This is the left top member of a laser cutter's welded frame, 3,245 mm long, and a moving gantry runs along it. Measure from its rear end, top and inner face. Legs 160 mm long are welded under it, centred at 80, 1,825 and 3,165 mm; posts follow at 525, 915, 2,255 and 2,815 mm. On the outer face a welded rail pad covers 16 to 86 mm down, and buffer lugs 92 to 128 mm. A side panel takes seven M5 screws 143 mm down, at 47 mm and every 525 mm after. A top strip takes M5 screws 60 mm from the inner face, at 161, 201, 853, 897, 1,585, 1,629, 2,317, 2,361, 3,049 and 3,093 mm. The load is 750 N from the gantry anywhere, plus 1,000 N from the sheet. One goes into each of 150 machines a year.

The outer face decides the height. Pad, lugs and panel screws reach 143 mm down and all need flat metal. A stock box tube 160 mm high with 10 mm corners is flat from 10 to 150 mm, so it just holds them. I take 160 × 80 × 5 mm in S235, sawn to length and drilled in a jig.

Even if the posts did nothing, 1,750 N in the middle of the 1,745 mm between leg centres would bend it 1,750 × 1,745³ / (48 × 210,000 × 7.2×10⁶) = 0.13 mm. Between the posts it is far less.

The 5 mm wall also holds the screws. It gives an M5 thread six turns, so panel and strip need no nuts inside a tube that nobody can reach. Ten holes lie in the top wall and seven in the outer one. The other walls stay whole.

The model, in FreeCAD:

```python
"""Left side tube. Its rear end lies at x = 105, its top at z = 800 and its inner face at y = 40."""

import FreeCAD as App
import Part
from FreeCAD import Vector

TUBE, TUBE_H, TUBE_WALL, TUBE_R = 80, 160, 5, 10
REAR = 105
FRONT = 3350
TOP = 800
BED_HALF = 660
SIDE_MID = BED_HALF + TUBE / 2
SKIN_SCREW_X, SKIN_SCREW_Z = [152 + 525 * k for k in range(7)], (136, 657)
STRIP_SCREW_X = (266, 306)
BALL_X = [980 + 732 * k for k in range(4)]
BALL_Y = 720
BALL_EAR = 22
BALL_SCREW_X = [x + e for x in BALL_X for e in (-BALL_EAR, BALL_EAR)]
STRIP_HOLES = [*STRIP_SCREW_X, *BALL_SCREW_X]


def rounded_bar(a, b, w, h, r, z):
    """A bar along x from a to b, centred on y = 0 and the given z, with its long edges rounded."""
    bar = Part.makeBox(b - a, w, h, Vector(a, -w / 2, z - h / 2))
    long_edges = [e for e in bar.Edges if abs(e.Length - (b - a)) < 1e-6]
    return bar.makeFillet(r, long_edges)


def box_tube(a, b, w, h, wall, r, z):
    outer = rounded_bar(a, b, w, h, r, z)
    inner = rounded_bar(a, b, w - 2 * wall, h - 2 * wall, r - wall, z)
    return outer.cut(inner)


side = -1

tube = box_tube(REAR, FRONT, TUBE, TUBE_H, TUBE_WALL, TUBE_R, TOP - TUBE_H / 2)
holes = [
    Part.makeCylinder(5 / 2, TUBE_WALL, Vector(x, side * (BALL_Y - SIDE_MID), TOP - TUBE_WALL))
    for x in STRIP_HOLES
]
holes += [
    Part.makeCylinder(5 / 2, TUBE, Vector(x, 0, SKIN_SCREW_Z[1]), Vector(0, side, 0))
    for x in SKIN_SCREW_X
]

result = tube.cut(holes)
Part.show(result)
```
